An instrument's front door has a thin moulded shell, 345 mm wide. Behind it we need a stiff inner frame that carries the shell on two friction hinges; 1,000 a year. Sizes are x from the centre, z from the bench, y forward from the case's front plane.

- Shell: five bosses for 2.2 mm tapping screws end at y = 2, at (x, z) = (-154, 178), (-96, 178), (96, 178), (154, 178) and (-155, 35). The shell's inner skin lies at y = 10.5. The hole patterns of shell and frame may differ by ±0.8 mm over 250 mm.
- Hinge axis: y = 7, z = 181.5. Fixed blocks 14.4 wide stand at x = ±127. Each hinge has a 3 mm shaft and, on its outer side, a barrel 5 across and 9 long with flats 4.2 apart. Torque: 0.4 N m each.
- View to keep open: x = -57 to 149, z = 71 to 143.
- Trays' fronts to clear: x = -138 to 160, up to z = 47, standing out to y = 9.
- A 6 x 3 magnet sits at x = -139, z = 56, y = -13 to -10, through a post's 11 x 14 hole. The post's front face lies at y = -7, and has a 7 mm hole for a pin at x = -146, z = 70.
- Solvent vapour.

The hinges twist this part whenever the door moves, and the door's hold depends on their seats. Glass-filled PBT is stiff, creeps little and resists solvents; moulding makes plate, lugs and magnet seat together.

The plate is 2 mm thick, with a raised collar round the view. Two pairs of ribbed lugs straddle the hinge blocks and reach forward to the shell's skin. The barrel's seat has two flats, so torque passes by shape and the press fit can be light. At 0.4 N m the flats press with 3 x 400 / (2 x 9 x 1.36²) = 36 MPa at their edges.

Five round holes would fight the shell's shrinkage. Only the screw at x = -96 has one, 2.4 mm across, and it locates the shell. The other four are slots 2.6 mm wide and 3 to 4 mm long that point at it.

The magnet sits in a tapered peg, which also guides the closing door into the post.

The part in CadQuery (millimetres):

```python
"""Door liner. Here y runs forward from the case's rear; the case's front plane, the brief's y = 0, lies at y = 422."""

from math import atan2, degrees
import cadquery as cq

DEPTH = 435
HEIGHT = 200
FRONT = 422
SHOULDER = 186
WALL = 2.5
RIM = 2
DRAFT = 0.6
SIGHT_Z = (69, 145)
FRONT_SIGHT_X = (-58, 150)
HINGE_X, HINGE_Y, HINGE_Z, HINGE_GAP, HINGE_LUG = (-127, 127), 429, 181.5, 15, 9
HINGE_WIDTH = HINGE_GAP + 2 * HINGE_LUG
HINGE_PIN = 3
HINGE_BARREL = 5
BARREL_FLATS = 4.2
HINGE_FIT = 0.01
LINER_SCREWS = [(x, 178) for x in (-154, -96, 96, 154)] + [(-155, 35)]
LINER_DATUM, LINER_HOLE = LINER_SCREWS[1], 2.4  # this screw goes in first, and its round hole locates the door on the liner
LINER_SLOT, LINER_SLOT_LENGTHS = 2.6, (3, 3.6, 4, 3.4)  # the other screws' slots point at it, and take up the mouldings' shrinkage
LINER_X, LINER_BOSS, LUG_POCKET_Z = (-169.6, 167.3), (-151, 103), (179, 183.4)
LEDGE_TAB_X, LEDGE_NOTCH_X = [-28 + 50 * k for k in range(4)], (-3, 97)
PEG_AT, POST_HOLES = (-139, 56), [(-146, 70), (-146, 126)]
POST_Y = 415


def about(middle, size):
    return middle - size / 2, middle + size / 2


def grown(span, by):
    return span[0] - by, span[1] + by


def block(x, z, start, end, draft=0):
    """A block between limits in x and z, from y = start to y = end. With draft it narrows toward its end."""
    return (
        cq.Workplane("XZ", origin=(sum(x) / 2, start, sum(z) / 2))
        .rect(x[1] - x[0], z[1] - z[0])
        .extrude(start - end, taper=draft)
    )


def disc(d, at, start, end, draft=0):
    """A round pin along y, centred at (x, z). With draft it narrows toward its end."""
    return cq.Workplane("XZ", origin=(at[0], start, at[1])).circle(d / 2).extrude(start - end, taper=draft)


def hinge_barrel_seat(x, length):
    return (
        cq.Workplane("YZ", origin=(x, HINGE_Y, HINGE_Z))
        .circle((HINGE_BARREL - HINGE_FIT) / 2)
        .extrude(length)
        .intersect(block(about(x, 2 * HINGE_WIDTH), (0, HEIGHT), *about(HINGE_Y, BARREL_FLATS)))
    )


face, top, skin = FRONT + RIM, SHOULDER - 3, DEPTH - WALL
(near, far), slotted = LINER_X, [at for at in LINER_SCREWS if at != LINER_DATUM]
lug = [(face, 150), (face + 1, 150), (skin, 158), (skin, 183.2), (HINGE_Y + 1.5, 185.2), (FRONT, 185.3), (FRONT, top), (face, top)]

liner = (
    cq.Workplane("XZ", origin=(0, FRONT, 0))
    .polyline([(near, 20), (-141, 20), (-141, 50), (far, 50), (far, top), (near, top)])
    .close()
    .extrude(-RIM)
    .edges("|Y")
    .fillet(1)
)
liner = liner.union(block(grown(FRONT_SIGHT_X, 1.2), grown(SIGHT_Z, 0.8), face, face + 6, DRAFT))
liner = liner.cut(block(grown(FRONT_SIGHT_X, -0.6), grown(SIGHT_Z, -1), face + 6, FRONT, DRAFT))

ledge = block((-142.8, far - 0.3), (50, 51.8), FRONT + 0.5, skin - 0.1, DRAFT)
ledge = ledge.union(block((-142.8, -141), (20.5, 51), FRONT + 0.5, skin - 0.1, DRAFT))
for x in LEDGE_TAB_X:
    ledge = ledge.union(block(about(x, 10), (48.8, 51), FRONT + 0.5, skin - 0.1, DRAFT))
liner = liner.union(ledge)
for x in LEDGE_NOTCH_X:
    liner = liner.cut(block(about(x, 12), (49, 54), FRONT, face + 2, DRAFT))

# two ribs that reach 3 mm into the case, just inside its side walls
liner = liner.union(block((158.5, 160.5), (68, 177), FRONT, FRONT - 3, DRAFT))
liner = liner.union(block((-160.5, -158.5), (37, 52), FRONT, FRONT - 3, DRAFT))

for x in HINGE_X:  # two ribbed lugs, which bear on the door's skin
    outward = 1 if x > 0 else -1
    left = x - HINGE_WIDTH / 2
    liner = liner.union(cq.Workplane("YZ", origin=(left, 0, 0)).polyline(lug).close().extrude(HINGE_WIDTH))
    for middle, gap in ((x, HINGE_GAP + 0.24), *[(end, 2.24) for end in about(x, HINGE_WIDTH + 2)]):
        liner = liner.cut(block(about(middle, gap), (149, HEIGHT), DEPTH, face, DRAFT))
    for middle in about(x, HINGE_GAP + HINGE_LUG):
        liner = (
            liner.cut(block(about(middle, 5), (149, 177.5), DEPTH, face, DRAFT))
            .cut(block(about(middle, 4.4), LUG_POCKET_Z, FRONT, FRONT + 3))
            .cut(block(about(middle, 4.4), (170, 176), FRONT, face))
        )
    liner = liner.cut(block(about(x, HINGE_GAP), (171, SHOULDER), FRONT, DEPTH))
    # a groove 0.5 mm deep in the plate's rear, on three sides of a rectangle
    groove = block(about(x, 13), (156, 171), FRONT, FRONT + 0.5).cut(block(about(x, 11), (157, 171), FRONT, FRONT + 0.5))
    liner = liner.cut(groove)
    pin_hole = cq.Workplane("YZ", origin=(left, HINGE_Y, HINGE_Z)).circle((HINGE_PIN + 0.2) / 2).extrude(HINGE_WIDTH)
    liner = liner.cut(pin_hole).cut(hinge_barrel_seat(x, outward * HINGE_WIDTH / 2))

liner = liner.union(disc(9.4, PEG_AT, FRONT, 409, DRAFT))  # guides the door into the post, and carries its magnet
liner = liner.cut(disc(6.15, PEG_AT, 409, 412))
liner = liner.cut(disc(4.8, PEG_AT, face, 412, DRAFT))
liner = liner.union(disc(4, POST_HOLES[0], FRONT, POST_Y - 2, DRAFT))
liner = liner.union(block(about(LINER_BOSS[0], 7), about(LINER_BOSS[1], 13), FRONT, POST_Y + 1, DRAFT))
liner = liner.cut(block(about(LINER_BOSS[0], 4), about(LINER_BOSS[1], 9), face, POST_Y, DRAFT))

liner = (
    liner.cut(disc(LINER_HOLE, LINER_DATUM, FRONT, face))
    .cut(block(about(-149, 6), about(142, 7), FRONT, face))
    .cut(block(about(-150, 4), about(172, 4), FRONT, face))
)
for (x, z), length in zip(slotted, LINER_SLOT_LENGTHS):
    angle = degrees(atan2(z - LINER_DATUM[1], x - LINER_DATUM[0]))
    liner = liner.cut(cq.Workplane("XZ", origin=(x, FRONT, z)).slot2D(length, LINER_SLOT, angle).extrude(-RIM))

result = liner
```
